Six transistors in a wind turbine's sealed housing need cooling, and their circuit board needs a mount. Positions are x, y from the board's centre, seen from the front; depths are from its rear face.

- Transistors: 15.9 × 21 × 5 mm, on 0.3 mm insulating pads. Their M3 screws, 6.2 mm from the outer ends, sit at x = -13, 4 and 21, y = 21 and -27. Washer and head add 2.25 mm.
- Heat: 3 × (23 A)² × 0.003 ohm = 4.8 W, plus switching.
- Housing: two ledges at depth 13, with lands 11 × 12 mm at (±39, -3). A 4.2 mm screw at each goes through the board.
- An earth brush's M4 screw at (-28, -31) must connect it to the housing.
- Screw heads on the board's rear: 8 mm across and 3.1 mm high at (-13, 12), (4, 12), (21, 12), (28, -18) and (-28, -5); 10 mm across and 6 mm high, with its washer, at (-22, 35).
- Signal wires pass at (22, 41), within 9 mm radius.
- Room: 94 mm across, centred on (0, -3). Between the ledges, 62 mm apart, it goes 15 mm deeper.
- 3,000 a year.

One metal plate can cool the transistors, carry the board and earth the brush. At 3,000 a year it is die cast in A380, with fins and bosses formed in the same shot. Its contact faces are then skimmed and the holes drilled and tapped.

The 13 mm between board and ledges is split into a 3.5 mm plate and 9.5 mm bosses. Land, pad, transistor, washer and screw head stack to 0.5 + 0.3 + 5 + 2.25 = 8.05 mm, which leaves 1.45 mm to the board. The board's own screw heads come closer: four lie over the transistors' cases, and clear them by 9.5 - 0.5 - 0.3 - 5 - 3.1 = 0.6 mm. The bosses can't be made shorter.

Each row of transistors lies on a land 0.5 mm proud, which saves milling the whole front.

Heat leaves through the two ledges, and through seven fins on the back, 8 mm high and 48 mm long. The fins span 53 mm and so pass between the ledges.

The third boss is tapped M4 and takes the earth brush's current straight into the plate. An 11 mm radius notch lets the signal wires by.

The part in CadQuery (millimetres):

```python
"""Heat sink."""

import cadquery as cq

DIE_STOCK = 0.5  # on the machined faces of die castings
DIE_DRAFT = 2
RING_Z = (-19, -32, -45)  # plus, minus, earth
RING_SIDE = (1, -1, 1)  # the side on which each brush bears
LEAF_SCREW_Y = 28
BOARD_Z = -14
SINK_GAP = 9.5
SINK_T = 3.5
SINK_D = 90
SINK_Z = -17
SINK_BOSS_R = 4.8
SINK_DRAFT = 3
SINK_FILLET = 0.8
SINK_NOTCH = (11, 2)  # radius, corner radius
SINK_FINS = 7
SINK_FIN = (2.4, 8, 8.5, 48)  # thick, high, pitch, long
SINK_LAND = (50, 22, 0.5)  # milled under each row of semiconductors: long, wide, proud
SINK_LAND_CORNER = 3
MOUNT_HOLE = 4.5
MOUNT_Y = 39
NOTCH = (-22, 27, 9)  # way for the signal wires: y, z, radius
BRIDGE_Y = -4
BRIDGE_PITCH = 17
UPPER_FET_Z = 7  # their screws
LOWER_FET_Z = -41
DEVICE = (15.9, 21, 5, 6.2)  # TO-247: wide, long, thick, hole from the end
DEVICE_MIDDLE = DEVICE[3] - DEVICE[1] / 2
DEVICE_SCREW = (3, 0.5, 10, 5.7, 1.65, 2)
BRUSH_SCREW = (4, 10, 8, 3.1)  # pan head: diameter, length, head diameter, head height
MOUNTS = [(-MOUNT_Y, SINK_Z), (MOUNT_Y, SINK_Z)]
LEAF_SCREWS = [(side * LEAF_SCREW_Y, z) for side, z in zip(RING_SIDE, RING_Z)]
COLUMNS = [BRIDGE_Y + k * BRIDGE_PITCH for k in (-1, 0, 1)]
UPPER_FETS, LOWER_FETS = ([(y, z) for y in COLUMNS] for z in (UPPER_FET_Z, LOWER_FET_Z))
DEVICE_ROWS = [(-BRIDGE_Y, z - BOARD_Z + way * DEVICE_MIDDLE) for z, way in ((UPPER_FET_Z, 1), (LOWER_FET_Z, -1))]  # on the heat sink, legs toward each other


def on_board(places):
    """From (y, z), measured from where the rotor shaft crosses the mast's axis, z up the mast, to the board's own x and y, seen from the wind."""
    return [(-y, z - BOARD_Z) for y, z in places]


SINK_BOSSES = on_board([*MOUNTS, LEAF_SCREWS[2]])


def sink_casting(stock=DIE_STOCK):
    """The heat sink as the die leaves it, with stock on its lands. Its z = 0 is the plate's front; x and y are the board's."""
    disc, notch = (
        cq.Face.makeFromWires(cq.Wire.makeCircle(radius, cq.Vector(x, y, -SINK_T), cq.Vector(0, 0, 1)))
        for radius, (x, y) in zip((SINK_D / 2, SINK_NOTCH[0]), on_board([(0, SINK_Z), NOTCH[:2]]))
    )
    plate = disc.cut(notch).clean().Faces()[0]
    corners = sorted(plate.Vertices(), key=lambda vertex: vertex.Center().y)[-2:]
    plate = plate.fillet2D(SINK_NOTCH[1], corners)
    bosses = cq.Workplane("XY").pushPoints(SINK_BOSSES).circle(SINK_BOSS_R).extrude(SINK_GAP, taper=DIE_DRAFT)
    fins = (
        cq.Workplane(cq.Plane((0, SINK_Z - BOARD_Z, -SINK_T), (1, 0, 0), (0, 0, -1)))
        .rarray(SINK_FIN[2], 1, SINK_FINS, 1)
        .slot2D(SINK_FIN[3], SINK_FIN[0], 90)
        .extrude(SINK_FIN[1], taper=SINK_DRAFT)
    )
    sink = (
        cq.Workplane(obj=cq.Solid.extrudeLinear(plate, cq.Vector(0, 0, SINK_T), SINK_DRAFT))
        .union(bosses)
        .union(fins)
    )
    sides = sorted(sink.faces().vals(), key=lambda face: face.Area())[-2:]
    roots = [edge for side in sides for wire in side.innerWires() for edge in wire.Edges()]
    sink = sink.newObject(roots).fillet(SINK_FILLET)
    land = cq.Sketch().rect(*SINK_LAND[:2]).vertices().fillet(SINK_LAND_CORNER).reset()
    for x, y in DEVICE_ROWS:
        sink = sink.union(
            cq.Workplane("XY", origin=(x, y, 0)).placeSketch(land).extrude(SINK_LAND[2] + stock, taper=45)
        )
    return sink


result = (
    sink_casting(stock=0)
    .copyWorkplane(cq.Workplane("XY", origin=(0, 0, SINK_GAP)))
    .pushPoints(SINK_BOSSES[:2])
    .hole(MOUNT_HOLE)
    .pushPoints(SINK_BOSSES[2:])
    .hole(BRUSH_SCREW[0])  # M4: the earth brush is bonded to the body here
    .pushPoints(on_board(UPPER_FETS + LOWER_FETS))
    .hole(DEVICE_SCREW[0])  # M3
)
```
